Two parallel rails carry the covers and the arm's column of a bench-top laboratory robot. Design the rail; both are alike, 800 a year.

Positions are in mm from the left end, on the centre line.

- Cross bars bolt on from below with M5 screws at 20, 270, 550, 830, 1110 and 1360. Each has a foot near the rail.
- Covers bolt on from above with M5 at 10, 250, 290, 530, 570, 810, 850, 1090, 1130 and 1370.
- The column's plate bolts on top with M5 at 610 and 770, a hood at 970.
- Drip channels drop pegs 5 mm long into the top at 270, 550, 830 and 1110: 5.6 mm across on the rear rail, 4.4 mm on the front one. Behind the rear rail their sumps hang beside it, 16 mm from its centre line.
- Top and bottom faces lie 30 mm apart. Width may reach 31 mm, length 1,390 mm.
- Worst load: 150 N midway between two bars.
- Spilt acids and solvents may reach it.

The rail is a long straight part with screws entering from two opposite faces, so a closed aluminium profile suits it: extruded, sawn to 1,380 mm, then drilled and tapped in a jig.

The section is 30 mm square. Top and bottom walls are 6 mm thick, which gives an M5 screw seven full threads without inserts or loose nuts. The side walls carry no screws and are 3 mm.

Bending does not settle the size. With 150 N in the middle of a 280 mm span, the rail sinks 150 × 280³ / (48 × 69,000 × 55,800) = 0.02 mm.

The holes go through one wall only, so each face is drilled from its own side. The drip channels' pegs get plain 6 mm holes, 0.4 mm wider than the thicker pegs. The end holes lie 10 mm from the sawn faces. 6063 extrudes cleanly into this hollow shape. It is left bare, so spilt acids and bases have to be wiped off. The rail lies out of sight under the covers: after a spill that may have run below them, pull the mains plug and open their hatches to reach it.

The part in build123d (millimetres):

```python
"""Frame rail. x = 0 lies midway along it, 690 mm from the left end; z = 0 is its underside."""

import math
from build123d import *

BAY = 280
BAYS = 5
CHANNEL_PEG = 6
CHANNEL_X = [BAY * i for i in range(1, BAYS)]
FIX_X = 120
CROSS_END = 30
RAIL = 30
RAIL_L = 1380
RAIL_WALL = 3
RAIL_FLANGE = 6
CROSS_X = [CROSS_END, *CHANNEL_X, BAY * BAYS - CROSS_END]
HOOD_X = 3.5 * BAY
COLUMN_X = 2.5 * BAY
PLATE_SCREW_X = 80
ADD = Mode.ADD
CUT = Mode.SUBTRACT
ORIGIN = [(0, 0)]
AXES = {"x": (Plane.YZ, Vector(1, 0, 0)), "y": (Plane.XZ, Vector(0, 1, 0)), "z": (Plane.XY, Vector(0, 0, 1))}


def outline(corners):
    """A polygon; a third number rounds that corner."""
    points = [c[:2] for c in corners]
    turning = sum(a[0] * b[1] - a[1] * b[0] for a, b in zip(points, points[1:] + points[:1]))
    with BuildSketch() as sketch:
        Polygon(*(points if turning > 0 else points[::-1]), align=None)
        for a, b, radius in (c for c in corners if len(c) > 2 and c[2]):
            fillet(sketch.vertices().sort_by_distance((a, b, 0))[0], radius)
    return sketch.sketch


def rect(a, b, radius=0):
    return outline([(a[0], b[0], radius), (a[1], b[0], radius), (a[1], b[1], radius), (a[0], b[1], radius)])


def both(half):
    return -half, half


def laid(plan, axis, level):
    plane, way = AXES[axis]
    return Pos(way * level) * (plane * plan)


def prism(plan, start, end, axis="z", mode=ADD):
    return extrude(laid(plan, axis, start), amount=abs(end - start), dir=AXES[axis][1] * math.copysign(1, end - start), mode=mode)


def facing(spots, level, axis="z", way=1):
    """Places whose z points along the axis, or against it."""
    plane, along = AXES[axis]
    return [Plane(plane.from_local_coords((a, b, 0)) + along * level, plane.x_dir, along * way).location for a, b in spots]


def turned(profile, spots=ORIGIN, level=0, axis="z", way=1, mode=ADD):
    """A profile of (radius, height) revolved at each spot."""
    solid = Solid.revolve((Plane.XZ * outline(profile)).faces()[0], 360, Axis.Z)
    add([solid.moved(place) for place in facing(spots, level, axis, way)], mode=mode)


def hole(d, start, end, spots=ORIGIN, axis="z", sink=0, counter=None, draft=0):
    """A hole from the face at start; sink: the mouth of a 90 degree cone; counter: (diameter, depth)."""
    length = abs(end - start)
    mouth = [(sink / 2, 0), (d / 2, (sink - d) / 2)] if sink else [(counter[0] / 2, 0), (counter[0] / 2, counter[1]), (d / 2, counter[1])] if counter else [(d / 2, 0)]
    turned([(0, 0), *mouth, (d / 2 - length * math.tan(math.radians(draft)), length), (0, length)], spots, start, axis, math.copysign(1, end - start), CUT)


with BuildPart() as rail:
    prism(rect(both(RAIL / 2), (0, RAIL), 1), *both(RAIL_L / 2), "x")
    prism(rect(both(RAIL / 2 - RAIL_WALL), (RAIL_FLANGE, RAIL - RAIL_FLANGE), 1.5), *both(RAIL_L / 2), "x", CUT)
    hole(5, 0, RAIL_FLANGE, [(x - COLUMN_X, 0) for x in CROSS_X])
    hole(5, RAIL, RAIL - RAIL_FLANGE, [(BAY * i + x, 0) for i in range(-2, 3) for x in both(FIX_X)] + [(x, 0) for x in (*both(PLATE_SCREW_X), HOOD_X - COLUMN_X)])
    hole(CHANNEL_PEG, RAIL, RAIL - RAIL_FLANGE, [(x - COLUMN_X, 0) for x in CHANNEL_X])

result = rail.part
```
